A toothed sector in a press gauge swings through up to 28 degrees with each pressing, up to 50 times a day, and this part is the axle that it sits on. Measured from the upper face of the lower bearing plate, the sector's underside is at 4.64 mm, the upper plate begins at 11 mm and a dial lies at 13.8 mm; both plates are brass, 1.21 mm thick, with 2 mm reamed holes, and the sector is 1.52 mm thick with a 3 mm reamed hole. A link may load the sector sideways with an estimated 11 N when pressure drops abruptly. The movement runs in silicone oil, the sector must sit square and never work loose, and we build 20,000 gauges a year.

Every surface here is round about one axis, so the arbor is turned from bar. Stainless steel 303 cuts freely and gives a hard pivot against the brass plates.

The pivots are 1.95 mm, which leaves 0.05 mm of play in the holes. Even if one pivot took the whole 11 N, it would press on its plate with only 11 / (1.95 × 1.21) = 4.7 MPa. The shoulders are 10.6 mm apart between plates at 11 mm, so the arbor has 0.4 mm of end play and cannot bind. Both ends stand 0.5 mm out of the plates, so each hole bears over its full depth, and the upper end stays clear of the dial.

The sector is pressed over a knurl of 3.06 mm against a 4.5 mm collar, whose face holds it square at the right height. Above the knurl the arbor narrows to 2.7 mm, so that the sector slides down freely and starts straight.

The part in build123d (millimetres):

```python
"""Sector arbor, upright along z. z = 0 is the back of the gauge's case; the lower plate's upper face is at FLOOR_Z = 11.21."""

from build123d import *

LEDGE_Z = 10
PLATE_T = 1.21
PLATE_GAP = 11
END_PLAY, RUNNING_PLAY, PRESS = 0.4, 0.05, 0.06  # the sector is pressed on a knurl
FLOOR_Z = LEDGE_Z + PLATE_T
ARBOR_HOLE, ARBOR_D, ARBOR_COLLAR_D, ARBOR_COLLAR_H = 2, 3, 4.5, 1.5
SECTOR_T = 1.52
SLIDE_T = 1.9
TUBE_Z = 5
COIL_PITCH = 4.3
COIL_WRAP = 1195
LINK_Z = TUBE_Z + COIL_PITCH * COIL_WRAP / 360
SECTOR_Z = LINK_Z - SLIDE_T - SECTOR_T


def rounded(*corners):
    """Adds a polygon of corners (x, y) or (x, y, radius) to the sketch."""
    Polygon(*[c[:2] for c in corners], align=None)
    for x, y, radius in (c for c in corners if len(c) == 3):
        fillet(vertices().sort_by_distance((x, y, 0))[0], radius)


def turned(*corners):
    """A solid of revolution from its half section (radius, z)."""
    with BuildPart() as body:
        with BuildSketch(Plane.XZ):
            rounded(*corners)
        revolve(axis=Axis.Z)
    return body.part


def stepped(start, *steps):
    """The outline (radius, z) of a shaft from z = start: each step is a diameter (two for a lead-in) and the height at which it ends."""
    starts = [start] + [step[-1] for step in steps]
    return list(dict.fromkeys(p for (*d, z), z0 in zip(steps, starts) for p in ((d[0] / 2, z0), (d[-1] / 2, z))))


def pointed(profile, c=0.3):
    """The same outline with both ends chamfered."""
    (r0, z0), *middle, (r1, z1) = profile
    return [(r0 - c, z0), (r0, z0 + c), *middle, (r1, z1 - c), (r1 - c, z1)]


LOW_SHOULDER, HIGH_SHOULDER, PIVOT_END = FLOOR_Z + END_PLAY / 2, FLOOR_Z + PLATE_GAP - END_PLAY / 2, LEDGE_Z - 0.5
PIVOT_TOP = FLOOR_Z + PLATE_GAP + PLATE_T + 0.5
ARBOR = pointed(stepped(PIVOT_END, (ARBOR_HOLE - RUNNING_PLAY, LOW_SHOULDER), (ARBOR_D, SECTOR_Z - ARBOR_COLLAR_H),
                        (ARBOR_COLLAR_D, SECTOR_Z), (ARBOR_D + PRESS, SECTOR_Z + SECTOR_T + 0.3), (ARBOR_D + PRESS, ARBOR_D - 0.3, HIGH_SHOULDER),
                        (ARBOR_HOLE - RUNNING_PLAY, PIVOT_TOP)))

result = turned((0, PIVOT_END), *ARBOR, (0, ARBOR[-1][1]))
```
